- This part ends the swing of a robot's waist at 175.5° either way. One stop serves both directions.
- Datum: the waist's axis, with x toward the stop and height 0 on the base's seat.
- Seat: machined cast iron from x = 304 to 352 and y = −28 to 98, at least 35 mm thick.
- Striker: a dog on the turret, 25 mm wide with parallel flanks, flat from radius 234 to 249. Its underside is 38 mm above the seat. At zero it points away from the stop.
- The turret's rim passes 80 mm above the seat.
- Load: 4,900 N m of drive torque without lasting bend. In a crash this part may be spoiled, but not the castings.
- Indoors, 5 to 45 °C; 120 a year.

The dog must land flat from both sides, so the stop has a nose whose flanks lie 4.5° off its centreline. The nose is 74 mm long and reaches in to radius 234. It grows from 12 mm thick at the tip to 23 mm at the root.

If the tip takes the blow, 4,900 N m / 0.236 m = 20.8 kN. Over 72 mm of lever and a root 56 x 23.4 mm, that bends it to about 290 MPa. S355 of this thickness yields near 335 MPa. It is also ductile, so in a crash the nose bends and is renewed.

The block is 56 mm high, 18 mm above the dog's underside. The push acts up to 91 mm from the first screw and would turn the block, so a foot 32 mm high runs across to a second M12 screw 70 mm away. Recesses of 21 mm underneath take spring pins, which bear the shear. It is milled from flat bar with the grain along the nose.

The part in FreeCAD (millimetres):

```python
"""Waist stop. The origin lies on the seat at the first screw, 327 mm out along x from the waist's axis."""

import FreeCAD as App
import Part
from FreeCAD import Vector
from math import cos, radians, sin, tan

CLEARANCE = {3: 3.4, 4: 4.5, 5: 5.5, 6: 6.6, 8: 9, 10: 11, 12: 13.5, 16: 17.5}
HEAD_SEAT = {4: 7.5, 5: 9.5, 6: 11, 8: 14, 10: 17.5, 12: 19, 16: 26}
WAIST_RANGE = (-175, 175)
WAIST_OVERRUN = 0.5
SHEAR_SLEEVE = (13, 21, 20)  # ISO 8752 spring pin round each screw of a stop, half in the block and half in the casting
WAIST_STOP_AT = (327, 0)
WAIST_STOP_BLOCK = (38, 48, 56)
WAIST_STOP_NOSE = 74
WAIST_STOP_FOOT, WAIST_FOOT_H = 70, 32  # a foot runs across to the second screw
WAIST_STOP_SCREWS = [(0, 0), (0, WAIST_STOP_FOOT)]
DOG_HALF = 12.5


def outline(*corners):
    """A face through corners (x, y, radius)."""
    points, ends = [Vector(x, y, 0) for x, y, r in corners], []
    for k, (p, corner) in enumerate(zip(points, corners)):
        a, b = (points[k - 1] - p).normalize(), (points[(k + 1) % len(points)] - p).normalize()
        r, half = corner[2], a.getAngle(b) / 2
        ends.append((p + a * (r / tan(half)), p + (a + b).normalize() * (r / sin(half) - r), p + b * (r / tan(half))))
    edges = []
    for here, there in zip(ends, ends[1:] + ends[:1]):
        edges.append(Part.Arc(*here).toShape())
        edges.append(Part.LineSegment(here[-1], there[0]).toShape())
    return Part.Face(Part.Wire(edges))


def screw_hole(spot, screw, top, sunk=0):
    """A clearance hole right through, with its head sunk into the top."""
    x, y = spot
    holes = [Part.makeCylinder(CLEARANCE[screw] / 2, top + 2, Vector(x, y, -1))]
    if sunk:
        holes.append(Part.makeCylinder(HEAD_SEAT[screw] / 2, sunk + 1, Vector(x, y, top - sunk)))
    return holes


def sleeve_seats(spots):
    """In a stop's underside, round its screw holes."""
    depth = SHEAR_SLEEVE[2] / 2 + 1
    return [Part.makeCylinder(SHEAR_SLEEVE[1] / 2, depth + 1, Vector(x, y, -1)) for x, y in spots]


def nose_half(x):
    short = radians(180 - WAIST_RANGE[1] - WAIST_OVERRUN)
    return (WAIST_STOP_AT[0] + x) * tan(short) - DOG_HALF / cos(short)


STOP_BACK, NOSE_TIP, WAIST_STOP_H = WAIST_STOP_BLOCK[0] / 2, -WAIST_STOP_BLOCK[0] / 2 - WAIST_STOP_NOSE, WAIST_STOP_BLOCK[2]


def waist_stop_outline(foot):
    """foot: how far it runs on across."""
    half = WAIST_STOP_BLOCK[1] / 2
    nose = [(-STOP_BACK, nose_half(-STOP_BACK), 10), (NOSE_TIP, nose_half(NOSE_TIP), 2)]
    return outline((STOP_BACK, half + foot, 4), (-STOP_BACK, half + foot, 2), *nose, *[(x, -y, r) for x, y, r in nose[::-1]], (-STOP_BACK, -half, 2), (STOP_BACK, -half, 4))


block = waist_stop_outline(0).extrude(Vector(0, 0, WAIST_STOP_H))
foot = waist_stop_outline(WAIST_STOP_FOOT).extrude(Vector(0, 0, WAIST_FOOT_H))
stop = block.fuse(foot).removeSplitter()

holes = screw_hole(WAIST_STOP_SCREWS[0], 12, WAIST_STOP_H, sunk=9)
holes += screw_hole(WAIST_STOP_SCREWS[1], 12, WAIST_FOOT_H)
holes += sleeve_seats(WAIST_STOP_SCREWS)
for hole in holes:
    stop = stop.cut(hole)

result = stop
Part.show(result)
```
